A gearbox is kept from turning by an eye with a rubber bush. Design the pin that goes through it.

Work from the bush's outer end. The bush's inner sleeve is 24 mm long and 26 mm outside with a 20.1 mm bore, and must be clamped so that only the rubber moves. Behind it stands a 20 mm thick steel lug with an M20x1.5 thread right through; nothing may stick out at its back. The bush is 38 mm outside and sits in an eye whose face is 2 mm back from the sleeve's end. If the rubber fails, the eye must not come off.

The load is 4.5 kN across the pin at the sleeve's middle, reversing. The pin is fitted and removed from the outer end, where there is little depth for a tool. Grit and damp are usual. 120 a year.

The pin is a cantilever: the load acts 12 mm in front of the lug, so the thread's root sees 4.5 × 12 = 54 Nm. On the 18.2 mm core of M20x1.5 that is about 92 MPa. The load reverses, and the notch of a cut thread brings C45 down from about 280 MPa in reversed bending to 280 / 2.8 = 100 MPa. The pin alone has next to no margin, so the clamped sleeve must share the bending. Tighten the pin to 140 Nm, which pulls with about 39 kN. The sleeve's end then stays shut on the lug up to 39 × 5.2 = 203 Nm, and at a friction of 0.15 it grips the lug with 0.15 × 39 = 5.9 kN, against a load of 4.5 kN. The outer end does not count, as it grips only the pin's own flange. The pin is turned from C45 bar and zinc-plated against damp.

The shank is 43 mm long and stops 1 mm short of the lug's back. The thread starts 4 mm before the lug, so the pin can pull the sleeve tight before it runs out of thread. It goes in with medium threadlocker, or the reversing load could work it loose.

A 48 mm flange, 2 mm thick, clamps the sleeve. It is wider than the 38 mm bush, so the eye stays on even without rubber. The head is only 8 mm high in all. Two 5 mm holes, 28 mm apart, take a pin spanner and need no hexagon. At 140 Nm each peg carries 5 kN, or 255 MPa in shear, so the spanner's pegs must be hardened.

The model, in build123d:

```python
"""Torque pin."""

from math import hypot
from build123d import *

LEAD_IN = 0.5
LUG_T = 20
EYE_BUSH_L = 24
PIN_D = 20
PIN_FLANGE_D, PIN_FLANGE_T, PIN_HEAD_D, PIN_HEAD_T, PEG_D, PEG_PCD = 48, 2, 37, 8, 5, 28


def outline(corners, plane=Plane.XY):
    """A face through corners (x, y) or (x, y, radius)."""
    with BuildSketch(plane) as face:
        Polygon(*[c[:2] for c in corners], align=None)
        for x, y, *radius in corners:
            if radius:
                fillet(face.vertices().sort_by_distance((x, y, 0))[0], radius[0])
    return face.sketch


def chamfered(corners):
    """The points of a turned section whose corners are (r, z) or (r, z, chamfer)."""
    points = []
    for k, (r, z, *size) in enumerate(corners):
        for other in (corners[k - 1], corners[(k + 1) % len(corners)]) if size else ():
            share = size[0] / hypot(other[0] - r, other[1] - z)
            points.append((r + (other[0] - r) * share, z + (other[1] - z) * share))
        points += [] if size else [(r, z)]
    return points


def section(corners):
    return outline(chamfered(corners), Plane.XZ)


PIN_TIP_Z = 1 - EYE_BUSH_L - LUG_T
PEG_DEPTH = 5
PIN_SECTION = [(0, PIN_TIP_Z), (PIN_D / 2, PIN_TIP_Z, 1.5), (PIN_D / 2, 0), (PIN_FLANGE_D / 2, 0), (PIN_FLANGE_D / 2, PIN_FLANGE_T), (PIN_HEAD_D / 2, PIN_FLANGE_T),
               (PIN_HEAD_D / 2, PIN_HEAD_T, LEAD_IN), (0, PIN_HEAD_T)]
PEG_HOLES = [(-PEG_PCD / 2, 0), (PEG_PCD / 2, 0)]

with BuildPart() as pin:
    revolve(section(PIN_SECTION), Axis.Z)
    with Locations(*[(x, y, PIN_HEAD_T) for x, y in PEG_HOLES]):  # for a pin spanner
        Hole(PEG_D / 2, PEG_DEPTH)

result = pin.part
```
